This is the root of a quadcopter's right rear arm, between its hinge and its carbon tube. Datum is the middle of the upright 10 mm hinge pin: x along the arm, y to the side it folds to, z up. The frame's cheeks stand 30 mm apart. Two bronze bushes, 13 mm outside with 0.95 mm flanges, go between. A flat wall 21 mm from the pin stops the arm; its normal is 45° from the arm towards y when open, and the arm folds 120°. The 40 mm tube starts at x 80. Below z −13 works a 12 mm thick lock lever, on a 4 mm pin at x 48, z −20, with a 9 mm spring at x 64. An M6 plunger bolts it from the −y side at x 36, z −19.5. A 9 mm cable leaves the tube towards y, through a bought rubber sleeve that needs an oval slot of 24 x 13 mm. Thrust is 286 N at x 596, with 11 N m about the pin. 100 a year.

At the pin the thrust makes 286 × 0.596 = 170 N m, so I take 7075. Most of the piece is round about the tube's axis. It is turned first, then the tongue and the lock's room are milled.

The tongue is 28 mm high, which with both flanges fills 29.9 of the 30 mm. It is round at 20.8 mm radius, with two flats that butt on the wall, one for open and one for folded. At 21 mm, the wall's own distance from the pin, the round would rub on it through the whole swing, and jam if it came out a little large. The outer 9 mm of each flat lie at 21 mm and stop the arm. The first 3 mm slope down to the round, so that the arm has its 0.2 mm of clearance after little more than 3° of swing, and no inner corner is left to mill.

The tube is bonded into a socket 55 mm deep, bored 0.1 mm over its diameter. An M4 bolt crosses it at x 114, so that the arm doesn't rely on the glue alone. The outside falls from 53 mm to 45 mm across towards the mouth.

The lever's slot is 12.08 mm wide, which guides it closely, and is open below. An 18 mm bore leads the cable from the tube to an oval slot of 24 x 13 mm. This slot faces the folding side and dips 30°, so that the cable hangs clear.

The part in build123d (millimetres):

```python
"""Right tail knuckle."""

import functools
import math
from build123d import *

FOLD = {-1: 120, 1: 126}
FORK_WALL = 21
BUSH_D = 13
TONGUE_H = 28
SHOULDER = 26
STOP_FACE = 12
STOP_START = 3                                    # from here outward each face bears on the wall
TONGUE_R = 20.8                                   # clears the wall as the arm swings
LEVER_T = 12
LEVER_PIVOT = (48, -20)
SLOT_FLOOR = -13
SLOT_END = 78
SLOT_PLAY = 0.04
SPRING_X = 64
SPRING_D = 9
CATCH = (36, -19.5)
CATCH_SEAT = (15, 13)
LOOM_EXIT = (24, 13)
LOOM_DIP = 30
TAIL_EXIT = (59, 0)
TAIL_TUBE_X = 80
SOCKET_L = 55
TAIL_BOLT_X = 114
CLEAR = {3: 3.4, 4: 4.5, 5: 5.5, 6: 6.6, 8: 8.5}
X, Y, Z = Vector(1, 0, 0), Vector(0, 1, 0), Vector(0, 0, 1)
CUT = Mode.SUBTRACT


def polar(r, angle):
    return r * math.cos(math.radians(angle)), r * math.sin(math.radians(angle))


def bent(points, radii, closed=False):
    """A wire through points, with its corners rounded."""
    points, ends, arcs = [Vector(p) for p in points], [], []
    for k, (p, r) in enumerate(zip(points, radii)):
        if not r:
            ends.append((p, p))
            continue
        u, v = (points[k - 1] - p).normalized(), (points[(k + 1) % len(points)] - p).normalized()
        half = math.acos(u.dot(v)) / 2
        ends.append((p + u * (r / math.tan(half)), p + v * (r / math.tan(half))))
        arcs.append(Edge.make_three_point_arc(ends[-1][0], p + (u + v).normalized() * (r / math.sin(half) - r), ends[-1][1]))
    lines = [Edge.make_line(a[1], b[0]) for a, b in zip(ends, ends[1:] + ends[:1] * closed) if (a[1] - b[0]).length > 1e-5]
    return Wire.combine(lines + arcs)[0]


def outline(points):
    """A face from corners (x, y) or (x, y, radius)."""
    return Face(bent([p[:2] for p in points], [p[2] if len(p) > 2 else 0 for p in points], closed=True))


def prism(shape, a, b, plane=Plane.XY, mode=Mode.ADD):
    """Extrudes corners or a sketch from a to b along the plane's normal."""
    extrude(plane.offset(a) * (outline(shape) if isinstance(shape, list) else shape), b - a, dir=plane.z_dir, mode=mode)


def rectangle(x0, x1, y0, y1, r=0):
    return [(x0, y0, r), (x1, y0, r), (x1, y1, r), (x0, y1, r)]


def block(x0, x1, y0, y1, z0, z1, r=0, plane=Plane.XY, mode=Mode.ADD):
    prism(rectangle(x0, x1, y0, y1, r), z0, z1, plane, mode)


def turned(profile, axis=Axis.Z, mode=Mode.ADD):
    """Revolves corners (radius, height)."""
    across = Y if axis.direction.X else X
    revolve(Plane(axis.position, across, across.cross(axis.direction)) * outline(profile), axis, mode=mode)


def rods(points, along, d, length, mode=Mode.ADD):
    with Locations(*[Plane(p, z_dir=along) for p in points]):
        Cylinder(d / 2, length, align=(Align.CENTER, Align.CENTER, Align.MIN), mode=mode)


def holes(points, along, d, depth):
    rods(points, along, d, depth, CUT)


def stop_face(normal, way, radius, length):
    """A flat that touches a circle where it faces `normal`: its two ends."""
    (x, y), (dx, dy) = polar(radius, normal), polar(length, normal + way * 90)
    return (x, y), (x + dx, y + dy)


def tongue_outline(fold):
    """Round about the pin, with a face that butts on the fork when open and one when folded."""
    a, b = (stop_face(225, 1, FORK_WALL, end)[1] for end in (STOP_START, STOP_FACE))
    c, d = (stop_face(225 - fold, -1, FORK_WALL, end)[1] for end in (STOP_START, STOP_FACE))
    # From a and c the outline runs down to the round along its tangents
    half = math.radians(fold / 2) + math.atan2(STOP_START, FORK_WALL) - math.acos(TONGUE_R / math.hypot(STOP_START, FORK_WALL))
    corner = polar(TONGUE_R / math.cos(half), 225 - fold / 2)
    return [(SHOULDER + 1, -40), (SHOULDER + 1, 40), (SHOULDER, 40), (SHOULDER, d[1], 6.5), d, c, (*corner, TONGUE_R), a, b, (SHOULDER, b[1], 6.5), (SHOULDER, -40)]


def catch_place(side):
    """In the tongue's frame: the plunger's seat, on the side away from the fold; z points out."""
    return Plane((CATCH[0], side * CATCH_SEAT[0], CATCH[1]), X, Y * side)


def tongue_waste(sy):
    """For an arm that folds anticlockwise."""
    catch = catch_place(-1)
    with BuildPart() as p:
        block(-60, SHOULDER, -60, 60, -60, 70)
        prism(tongue_outline(FOLD[sy]), -TONGUE_H / 2, TONGUE_H / 2, mode=CUT)
        rods([(0, 0, -TONGUE_H / 2)], Z, BUSH_D, TONGUE_H)
        block(SHOULDER - 8, SLOT_END, -LEVER_T / 2 - SLOT_PLAY, LEVER_T / 2 + SLOT_PLAY, -60, SLOT_FLOOR, 4.2)
        rods([(SPRING_X, 0, SLOT_FLOOR)], Z, SPRING_D + 0.5, 1)
        rods([(LEVER_PIVOT[0], -40, LEVER_PIVOT[1])], Y, 4, 80)
        rods([catch.origin], catch.z_dir, CATCH_SEAT[1], 20)
        rods([catch.origin], -catch.z_dir, 6, CATCH_SEAT[0])
    return p.part


LOOM_BORE_X = TAIL_EXIT[0] - LOOM_EXIT[0] / 2 - 2
TAIL_SLEEVE = [(0, -22), (28, -22), (28, 37), (26.5, 38.5), (26.5, 92), (22.5, 123), (22.5, TAIL_TUBE_X + SOCKET_L), (20.55, TAIL_TUBE_X + SOCKET_L), (20.05, TAIL_TUBE_X + SOCKET_L - 0.5),
               (20.05, TAIL_TUBE_X), (9, TAIL_TUBE_X), (9, LOOM_BORE_X), (0, LOOM_BORE_X)]
BOLT_SEAT = 22.5


def loom_exit(x, z):
    """The slot by which the loom leaves a knuckle; z points outward and down."""
    return Plane((x, 0, z), X, (0, *polar(1, -LOOM_DIP)))


def loom_slot(grow=0):
    a, b = LOOM_EXIT[0] / 2 + grow, LOOM_EXIT[1] / 2 + grow
    return rectangle(-a, a, -b, b, b - 0.5)


@functools.cache
def make_right_tail_knuckle():
    with BuildPart() as p:
        turned(TAIL_SLEEVE, Axis.X)
        add(tongue_waste(-1), mode=CUT)
        prism(loom_slot(), 0, 30, loom_exit(*TAIL_EXIT), CUT)
        holes([(LEVER_PIVOT[0], 15, LEVER_PIVOT[1])], Y, 8, 20)
        holes([(TAIL_BOLT_X, 0, -30)], Z, CLEAR[4], 60)
        for s in (-1, 1):
            holes([(TAIL_BOLT_X, 0, s * BOLT_SEAT)], Z * s, 10, 10)
    return p.part


result = make_right_tail_knuckle()
```
